A rolling fixture table for welding rests on two long steel bearers. Something has to join the bearers at each end and keep the frame square while the table is pushed about.

- Bearers: tubes 80 mm wide and 100 mm high, 2280 mm long, their centre lines 660 mm apart.
- Flat table plates lie on the bearers. The last plate reaches 54 mm beyond the bearers' ends and must still lie flat.
- Load: a push of 500 N along one bearer while the other is held.
- Bearer ends should be closed against grinding dust.
- Quantity: 20 a year, two per table.

Set across the bearers' ends, a single tube joins them and closes them at once. Fitted between the bearers it would leave their ends open.

It is 100 mm high like the bearers, so its top is level with theirs and the last plate lies flat on all three. It is 40 mm wide, which stays 14 mm inside the plate's edge. The bearers' outer faces are 740 mm apart; a length of 800 mm leaves a 30 mm ledge at each end for the weld.

The push makes 500 N x 660 mm = 330 N m, shared by four corners. With 4 mm walls the tube's section modulus in that direction, rounded corners included, is 13,300 mm³, so each corner sees about 6 MPa.

S235 rectangular tube welds readily to the bearers. It needs two square saw cuts and no holes.

CAD program (CadQuery, mm):

```python
"""Table end."""

import cadquery as cq

BEARER_H = 100
TABLE_END_L = 800
TABLE_END_W = 40
TABLE_END_WALL = 4


def box_tube(a, b, wall, length):
    outer = cq.Workplane("XY").box(a, length, b).edges("|Y").fillet(2 * wall)
    inner = (
        cq.Workplane("XY")
        .box(a - 2 * wall, length, b - 2 * wall)
        .edges("|Y")
        .fillet(wall)
    )
    return outer.cut(inner)


def make_table_end():
    return box_tube(TABLE_END_W, BEARER_H, TABLE_END_WALL, TABLE_END_L)


result = make_table_end()
```
